This plate fixes a NEMA 17 stepper to a small gear reducer. Heights are from the motor's face; 1,500 a year.

- Motor: 22 mm pilot, 2 mm high; four M3 holes on a 31 mm square; 5 mm shaft. Its button-head screws (5.7 mm across, 1.65 high) must stay below 4 mm.
- Adapter above: a pocket 39 mm square with 4 mm corner radii, its ceiling at 4 mm, then a 24 mm bore that centres the plate to within 0.06 mm.
- Four M2.5 screws come down from the adapter on a 30.5 mm circle, at 0, 90, 180 and 270 degrees, to 0.3 mm.
- A ball bearing ends at 5.2 mm. Its outer ring (19.2 to 21 mm diameter) must not back out by more than 0.3 mm. Everything inside 16.8 mm turns. A fixed sleeve round it, 23.5 mm outside, ends at 5.4 mm.
- A 12 mm coupling turns from 5.5 mm up.
- Torque: 0.4 N m.

The plate must centre the motor on one side and itself on the other, so motor face, 22 mm pilot and boss are turned in one chucking from 6061. The outline and holes are then milled, and the plate is anodised.

The outline is 38.6 mm square, 0.2 mm clear of the pocket on each side, because the boss does the centring: 23.94 mm in the 24 mm bore. The boss rises to 5 mm. Its rim stands 0.2 mm behind the bearing's outer ring and stops it from creeping out. A groove from 11.6 to 19.6 mm diameter, 0.4 mm deep, keeps the plate off the turning inner ring.

The plate is 4 mm thick. Counterbores of 6 mm, 2 mm deep, sink the motor screws' heads and leave 2 mm under them. The M2.5 threads go right through, and 3.7 mm of them is used. The shaft passes an 8 mm hole.

CAD program (CadQuery, mm):

```python
"""Motor plate."""

import cadquery as cq

EDGE = 0.2  # broken edges
LEAD = 0.3  # lead-in of seats and pilots
SINK = 0.1  # countersink beyond a thread
MOUNT_PLAY = 0.06  # of the boss in the adapter's bore; the coupling takes it up
MOTOR_PILOT_D, MOTOR_PILOT_DEPTH = 22, 2.3
MOTOR_SQUARE = 31
MOTOR_HOLE_D, MOTOR_CBORE_D, MOTOR_CBORE_DEPTH = 3.4, 6, 2
PLATE_H, PLATE_R, PLATE_BORE = 4, 3.8, 8  # the corners are rounded about the motor holes
PLATE_BOSS_H = 1
RELIEF_D, RELIEF_W, RELIEF_DEPTH = 15.6, 4, 0.4  # clears what turns; the boss's rim stands behind the input bearing's outer ring
PLATE_PCD = 30.5
PLATE_SCREWS = 4
PLATE_M = 2.5
ADAPTER_BORE = 24
PLATE_TOP = PLATE_H + PLATE_BOSS_H
PLATE_BOSS_D = ADAPTER_BORE - MOUNT_PLAY


def motor_plate(r, height):
    """A square plate with its corners rounded about the motor's holes."""
    side = MOTOR_SQUARE + 2 * r
    return cq.Workplane("XY").rect(side, side).extrude(height).edges("|Z").fillet(r)


boss = cq.Workplane("XY").circle(PLATE_BOSS_D / 2).extrude(PLATE_TOP).faces(">Z").edges().chamfer(LEAD)

plate = motor_plate(PLATE_R, PLATE_H).faces("|Z").edges().chamfer(EDGE).union(boss)

plate = (
    plate.copyWorkplane(cq.Workplane("XY"))
    .circle(MOTOR_PILOT_D / 2)
    .cutBlind(MOTOR_PILOT_DEPTH)
    .faces("<Z")
    .edges(cq.selectors.RadiusNthSelector(-1))
    .chamfer(LEAD)
)

plate = (
    plate.copyWorkplane(cq.Workplane("XY", origin=(0, 0, PLATE_TOP)))
    .circle((RELIEF_D + RELIEF_W) / 2)
    .circle((RELIEF_D - RELIEF_W) / 2)
    .cutBlind(-RELIEF_DEPTH)
    .copyWorkplane(cq.Workplane("XY"))
    .circle(PLATE_BORE / 2)
    .cutThruAll()
)

# The four motor screws, like the motor, are the user's
plate = (
    plate.copyWorkplane(cq.Workplane("XY", origin=(0, 0, PLATE_H)))
    .rarray(MOTOR_SQUARE, MOTOR_SQUARE, 2, 2)
    .cboreHole(MOTOR_HOLE_D, MOTOR_CBORE_D, MOTOR_CBORE_DEPTH)
    .copyWorkplane(cq.Workplane("XY", origin=(0, 0, PLATE_H)))
    .polarArray(PLATE_PCD / 2, 0, 360, PLATE_SCREWS)
    .cskHole(PLATE_M, PLATE_M + 2 * SINK, 90)
)

result = plate
```
